- Front half of a small drone's tilting camera housing; holds and frames the lens.
- Datum: tilt axis on the housing's centreline; x across, y up, z forward, mm.
- Camera module: 5.6 mm barrel, 5.4 long, at x −4.6, y −2.7. Its 7 mm square base has its front face at z 3.9.
- Rear half: meets this one at z 0 on an outline 22 wide, from y −10.2 to 8.6. Its tongues enter 1.2 along the top and bottom walls.
- The rear half also carries round pins through both sides, centred on z 0: 4 mm at y 0 and 2.4 mm at y 5.3.
- Motion: level to 90° down. The ground lies 13.8 below the axis, and the housing must clear it all the way.
- Turned by finger; 150,000 a year.

Ground clearance limits the face. Its lower edge is 8.5 mm down and 10 mm forward, so it swings at √(8.5² + 10²) = 13.1 mm and passes with 0.7 mm to spare. The full outline, which reaches 10.2 mm down, therefore stops at z 5, and a smaller face goes on to z 10.

It is an ABS moulding with 1.1 mm walls, open to the rear. A tube of 5.8 mm bore runs back from the face and centres the barrel, and the module's base stops against its end.

Half-round notches in the side walls fit over the pins with 0.05 mm of play. All of it draws along the lens axis without slides. The face is sunk 0.2 mm inside a narrow rim.

The part in FreeCAD (millimetres):

```python
"""Camera front."""

import math
import FreeCAD as App
import Part
from FreeCAD import Vector

SIDES = (-1, 1)  # the drone's right, its left
LEAD_IN = 0.3
DRAFT, RIB_DRAFT, NO_DRAFT_TO = 1.0, 0.6, 3.0
FACE_Z = 10
BEZEL_Z = 5
CAMERA_HALF = 11
CAMERA_LOW = -10.2
CAMERA_HIGH = 8.6
FACE = [(-5.3, -8.6, 1.5), (10.5, -8.6, 1.3), (10.5, 7.7, 1.6), (-10.5, 7.7, 1.6), (-10.5, -2, 1.5)]
LENS_AT, CAMERA_WALL = (-4.6, -2.7), 1.1
PIVOT_D = 4
PIVOT_L = 4.6
TILT_PIN_D = 2.4
TILT_PIN_R = 5.3
BARREL_D = 5.6


def tan(degrees):
    return math.tan(math.radians(degrees))


def rect(x0, x1, y0, y1, r):
    return [(x0, y0, r), (x1, y0, r), (x1, y1, r), (x0, y1, r)]


def outline(corners, inset=0.0, z=0.0, least=0.3):
    """A closed wire through corners (x, y, radius), moved inward by inset."""
    points, bends = [Vector(x, y, z) for x, y, _ in corners], []
    for k, point in enumerate(points):
        come = (point - points[k - 1]).normalize()
        go = (points[(k + 1) % len(points)] - point).normalize()
        turn = math.atan2(come.cross(go).z, come.dot(go))
        inward = Vector(0, 0, 1).cross(come + go).normalize()
        tip = point + inward * (inset / math.cos(turn / 2))
        r = max(corners[k][2] - inset, least)
        run = r * math.tan(turn / 2)
        bends.append((tip - come * run, tip + inward * (r / math.cos(turn / 2) - r), tip + go * run))
    edges = []
    for k, (a, middle, b) in enumerate(bends):
        following = bends[(k + 1) % len(bends)][0]
        edges.append(Part.Arc(a, middle, b).toShape())
        if (following - b).Length > 1e-5:
            edges.append(Part.LineSegment(b, following).toShape())
    return Part.Wire(edges)


def block(corners, z0, z1, draft=DRAFT, inset=0.0):
    """A prism that narrows from z0 toward z1; low ones need no draft."""
    high = z1 - z0
    if high <= NO_DRAFT_TO:
        return Part.Face(outline(corners, inset, z0)).extrude(Vector(0, 0, high))
    return Part.makeLoft([outline(corners, inset, z0), outline(corners, inset + high * tan(draft), z1)], True, True)


def peg(x, y, d, z0, z1, draft=RIB_DRAFT):
    """A round boss that is d across at z0 and narrows down to z1."""
    high = z0 - z1
    return Part.makeCone(d / 2 - high * tan(draft), d / 2, high, Vector(x, y, z1))


def bore(x, y, d, z0, z1, draft=RIB_DRAFT, lead=LEAD_IN):
    """The pin of a hole with a lead-in chamfer at its mouth, z0."""
    high = z1 - z0
    end = d / 2 - high * tan(draft)
    return [
        Part.makeCone(d / 2 + lead, d / 2, LEAD_IN, Vector(x, y, z0)),
        Part.makeCone(d / 2, end, high - LEAD_IN, Vector(x, y, z0 + LEAD_IN)),
    ]


CAMERA_PLAN = rect(-CAMERA_HALF, CAMERA_HALF, CAMERA_LOW, CAMERA_HIGH, 2)


def pivots(play=0.0):
    """The two tilt pivots and the two stop pins."""
    return [
        Part.makeCylinder(d / 2 + play, length + CAMERA_WALL + 0.1,
                          Vector(s * (CAMERA_HALF - CAMERA_WALL - 0.1), y, 0), Vector(s, 0, 0))
        for s in SIDES
        for d, y, length in ((PIVOT_D, 0, PIVOT_L), (TILT_PIN_D, TILT_PIN_R, 2.2))
    ]


def camera_front_skin(depth=0.0):
    below = 1 if depth else 0
    bezel = block(CAMERA_PLAN, -below, BEZEL_Z - depth, inset=depth - below * tan(DRAFT))
    face = block(FACE, BEZEL_Z - 1.5, FACE_Z - 1.2 * depth, inset=depth)
    return bezel.fuse(face).removeSplitter()


part = camera_front_skin()
part = part.cut(camera_front_skin(CAMERA_WALL))
part = part.fuse(peg(*LENS_AT, BARREL_D + 2.4, FACE_Z - 0.5, BEZEL_Z - CAMERA_WALL)).removeSplitter()
part = part.cut(bore(*LENS_AT, BARREL_D + 0.2, BEZEL_Z - CAMERA_WALL, FACE_Z))
part = part.cut(block(FACE, FACE_Z - 0.2, FACE_Z, inset=0.7))
part = part.cut(pivots(0.05))

result = part.removeSplitter()
Part.show(result)
```
